A toolbox hangs under the side of a trailer, outside the main beam and in line with the side guard, whose rails start at one end of the box. This part closes it below and behind.

- Outside, the box is 1,880 mm long, 775 mm deep and 277 mm high. Its roof is a separate 3 mm sheet that lies on top of the back.
- Three upright walls stand across it: one at each end, and one about 350 mm from one end, which makes two compartments.
- The longer compartment has a front door, hinged at the bottom. Tools must not roll out when it opens, yet must be easy to lift over the edge.
- Contents: 100 kg of chains and tools in the longer compartment.
- Rain and wash water get in, and must leave both compartments.
- Its walls and roof are of weldable steel sheet.

One per trailer, 200 a year.

Floor and back are one sheet of 3 mm S235, laser-cut and folded, so the lower rear corner has no seam to rust or leak. The back rises 274 mm and ends right under the roof sheet.

The front edge is folded up 40 mm. This sill stops tools from rolling out, and it is low enough to lift a chain over. It also works as a beam along the open front. It carries half the contents, 490 N over about 1,530 mm: 94 Nm, or 117 MPa if the 40 x 3 mm sill bears it alone.

Each compartment has a 12 mm drain hole, 40 mm from the back and 40 mm from the box's end. That keeps the holes clear of the bends, which have a 4 mm inside radius.

Mild steel is enough at this stress, and it folds easily.

CAD program (FreeCAD, mm):

```python
"""Box floor. Its front edge is folded up as a sill, and each compartment has a drain."""

import math

import FreeCAD as App
import Part
from FreeCAD import Vector

SHEET = 3
SHEET_R = 4
BEAM_Y = 600
BEAM_W = 180
DRAIN_HOLE = 12
BOX_X = (3350, 5230)
BOX_Y = 1485
BOX_Z = (435, 712)
BOX_LIP = 40
BOX_BACK = BEAM_Y + BEAM_W / 2 + 20


length, radius = BOX_X[1] - BOX_X[0], SHEET_R + SHEET


def point(x, z):
    return Vector(x, -length / 2, z)


def line(start, end):
    return Part.LineSegment(point(*start), point(*end)).toShape()


def bend(start, x, r, end):
    """Quarter bend of radius r through its lowest corner, on the side that x points to."""
    center = BOX_Y - radius if x > 0 else BOX_BACK + radius
    d = r * math.sqrt(0.5)
    middle = point(center + x * d, BOX_Z[0] + radius - d)
    return Part.Arc(point(*start), middle, point(*end)).toShape()


# outer face, from the sill to the back
outer = [
    (BOX_Y, BOX_Z[0] + BOX_LIP),
    (BOX_Y, BOX_Z[0] + radius),
    (BOX_Y - radius, BOX_Z[0]),
    (BOX_BACK + radius, BOX_Z[0]),
    (BOX_BACK, BOX_Z[0] + radius),
    (BOX_BACK, BOX_Z[1] - SHEET),
]
# inner face, back to the sill
inner = [
    (BOX_BACK + SHEET, BOX_Z[1] - SHEET),
    (BOX_BACK + SHEET, BOX_Z[0] + radius),
    (BOX_BACK + radius, BOX_Z[0] + SHEET),
    (BOX_Y - radius, BOX_Z[0] + SHEET),
    (BOX_Y - SHEET, BOX_Z[0] + radius),
    (BOX_Y - SHEET, BOX_Z[0] + BOX_LIP),
]
profile = Part.Wire([
    line(outer[0], outer[1]),
    bend(outer[1], 1, radius, outer[2]),
    line(outer[2], outer[3]),
    bend(outer[3], -1, radius, outer[4]),
    line(outer[4], outer[5]),
    line(outer[5], inner[0]),
    line(inner[0], inner[1]),
    bend(inner[1], -1, SHEET_R, inner[2]),
    line(inner[2], inner[3]),
    bend(inner[3], 1, SHEET_R, inner[4]),
    line(inner[4], inner[5]),
    line(inner[5], outer[0]),
])
part = Part.Face(profile).extrude(Vector(0, length, 0))

for s in (-1, 1):
    drain = Part.makeCylinder(
        DRAIN_HOLE / 2,
        3 * SHEET,
        Vector(BOX_BACK + 40, s * (length / 2 - 40), BOX_Z[0] - SHEET),
    )
    part = part.cut(drain)

result = part
Part.show(result)
```
